- Carries a moulded plastic propeller blade's pull to its pivot.
- Datum: the pivot axis; x toward the blade's tip.
- Pivot: a steel bush 8 mm across, on which the blade swings when it is folded by hand.
- The blade is moulded round this part. Its root is 8 mm thick and 25 mm wide at the pivot, tapering to 21 mm, and ends at x = 34.
- Plastic must cover the part's edges.
- Load: 1.9 kN along x at 4,000 rpm, steady in flight.
- Rain, dust and spray chemicals reach the pivot.
- Two per propeller and six propellers a drone: 2,400 a year.

Plastic alone would creep at a pivot under a steady 1.9 kN, so metal takes the pull there. A flat plate is enough. It is laser cut from 4 mm 6061-T6, half the root's thickness, which leaves 2 mm of plastic on each face.

The outline follows the root 2.5 mm inside its edge. At the pivot that makes it 20 mm wide. Less the 8.2 mm hole, 47 mm² carries the pull at 40 MPa. The bush presses the hole with 1,900 / (8 x 4) = 59 MPa.

Plastic doesn't bond well enough to metal to trust with this load. Three 4.5 mm holes at x = 11, 18.5 and 26 let it flow through and lock, which spreads the pull along the tang.

The pivot hole is drilled in a jig after cutting, for a round and well-placed bearing. Anodising then slows its wear on the bush.

The part in FreeCAD (millimetres):

```python
"""Blade tang."""

import FreeCAD as App
import Part
from FreeCAD import Vector

EYE_D = 25
EYE_TAB = 21
EYE_L = 34
EYE_HOLE = 8.2
TANG_T = 4
TANG_RIM = 2.5
TANG_KEY = 4.5
TANG_KEYS = (11, 18.5, 26)


def eye_outline(inset=0):
    """The eye and its tapered tab."""
    tab = EYE_L - EYE_TAB / 2
    lean = (EYE_D - EYE_TAB) / 2 / tab
    ends = ((0, EYE_D / 2 - inset), (tab, EYE_TAB / 2 - inset))
    flank = [(x + r * lean, r * (1 - lean ** 2) ** 0.5) for x, r in ends]
    eye_top, tab_top = [Vector(x, y, 0) for x, y in flank]
    eye_low, tab_low = [Vector(x, -y, 0) for x, y in flank]
    eye_end = Vector(-ends[0][1], 0, 0)
    tab_end = Vector(tab + ends[1][1], 0, 0)
    return Part.Face(Part.Wire([
        Part.Arc(eye_top, eye_end, eye_low).toShape(),
        Part.LineSegment(eye_low, tab_low).toShape(),
        Part.Arc(tab_low, tab_end, tab_top).toShape(),
        Part.LineSegment(tab_top, eye_top).toShape(),
    ]))


def make_blade_tang():
    base = Vector(0, 0, -TANG_T / 2)
    tang = eye_outline(TANG_RIM).translated(base).extrude(Vector(0, 0, TANG_T))
    holes = [Part.makeCylinder(EYE_HOLE / 2, TANG_T, base)]
    for x in TANG_KEYS:
        holes.append(Part.makeCylinder(TANG_KEY / 2, TANG_T, base + Vector(x, 0, 0)))
    return tang.cut(holes)


result = make_blade_tang()
Part.show(result)
```
